- Closes the side of a control box that holds 230 V equipment, in air full of fine powder. It is wiped down. 300 a year.
- Opening: 250 mm wide, 752 mm high. Datum: its lower corner on the free side, and the box's outer face.
- A soft foam seal, 8 mm wide, runs round a ledge 22 mm behind the outer face. Its outer edge lies 3 mm inside the opening on the free side, 1 mm on the hinge side, 2 mm above and below. It is 6 mm high and should be pressed to 4.
- One cam lock with a 19 mm barrel, 43 mm in and 378 mm up, pulls against the ledge.
- Two lift-off hinges have leaves 15 × 24 mm that lie on the door's outer face, starting 129 and 629 mm up.
- An earth stud is welded inside.

A single lock has to press about 2 m of foam, and the free edge runs on for more than 370 mm above and below it. A flat sheet would bow away from the seal there. So the door is a tray, 246 × 748 mm, whose sides stiffen 1.5 mm sheet.

Its depth follows from the seal: 22 mm to the ledge less 4 mm of pressed foam leaves 18 mm, with the door's face flush with the box.

The long sides end in lips 8 mm wide, which lie flat on the foam. The short sides meet it with their 1.5 mm edges. At each corner a 2 mm slit stays open between a long and a short side, and has to be sealed against powder.

Stainless 304 takes wiping without paint, and hinge leaves and earth stud weld straight onto it. Laser and press brake need no special tooling for 300 a year. The lips are bent first, then the short sides, and the long sides last under a gooseneck punch.

The model, in FreeCAD:

```python
"""Box door. x runs into the box, y from the free side to the hinges, z up; the opening's lower corner on the free side, at the box's outer face, is (-280, -268, 492)."""

import FreeCAD as App
import Part
from FreeCAD import Vector

HALF = 280  # the box's outer face lies at x = -HALF
FRONT = -270
SKIN, THIN = 2, 1.5  # sheet that carries, sheet that only covers
BOX_Z = (490, 1250)
X = Vector(1, 0, 0)


def block(x0, x1, y0, y1, z0, z1):
    return Part.makeBox(x1 - x0, y1 - y0, z1 - z0, Vector(x0, y0, z0))


def rounded(box, r, length, x_max):
    """Rounds the edges of the given length that lie below x_max."""
    return box.makeFillet(r, [e for e in box.Edges if abs(e.Length - length) < 1e-5 and e.CenterOfMass.x < x_max])


LOCK_GRIP = 25
BOX_TOP_T = 6
BOX_LIP = 18
BOX_INSIDE = (BOX_Z[0] + SKIN, BOX_Z[1] - BOX_TOP_T)
BOX_DOOR = (FRONT + SKIN + 3, -BOX_LIP - 1, BOX_INSIDE[0] + 2, BOX_INSIDE[1] - 2)  # its edges in y and z
REBATE_T = 3
REBATE_X = LOCK_GRIP - REBATE_T - HALF
DOOR_LIP = 8
BOX_SEAL_SHUT = 4
BOX_LOCK = (FRONT + 45, sum(BOX_Z) / 2)

(y0, y1, z0, z1), rim, corner = BOX_DOOR, REBATE_X - BOX_SEAL_SHUT, 2 * THIN + 0.5

# front with the side flanges and their lips
low, high = z0 + corner, z1 - corner
outer = rounded(block(-HALF, rim, y0, y1, low, high), 2 * THIN, high - low, rim + 1)
inner = rounded(block(THIN - HALF, rim - THIN, y0 + THIN, y1 - THIN, low, high), THIN, high - low, rim + 1)
opening = block(rim - 2 * THIN, rim + 1, y0 + DOOR_LIP, y1 - DOOR_LIP, low, high)
sides = outer.cut(inner).cut(opening)

# front with the top and bottom flanges
left, right = y0 + corner, y1 - corner
outer = rounded(block(-HALF, rim, left, right, z0, z1), 2 * THIN, right - left, rim - 1)
inner = rounded(block(THIN - HALF, rim + 1, left, right, z0 + THIN, z1 - THIN), THIN, right - left, rim - 1)
ends = outer.cut(inner)

door = sides.fuse(ends).removeSplitter()
for z in (z0, z1 - THIN):  # the short flanges run on to the corners; a slit of 2 stays open beside each long one
    door = door.fuse(block(2 * THIN - HALF, rim, y0, y1, z, z + THIN)).removeSplitter()
door = door.cut(Part.makeCylinder(19.2 / 2, THIN + 2, Vector(-HALF - 1, *BOX_LOCK), X))

result = door.removeSplitter()
Part.show(result)
```
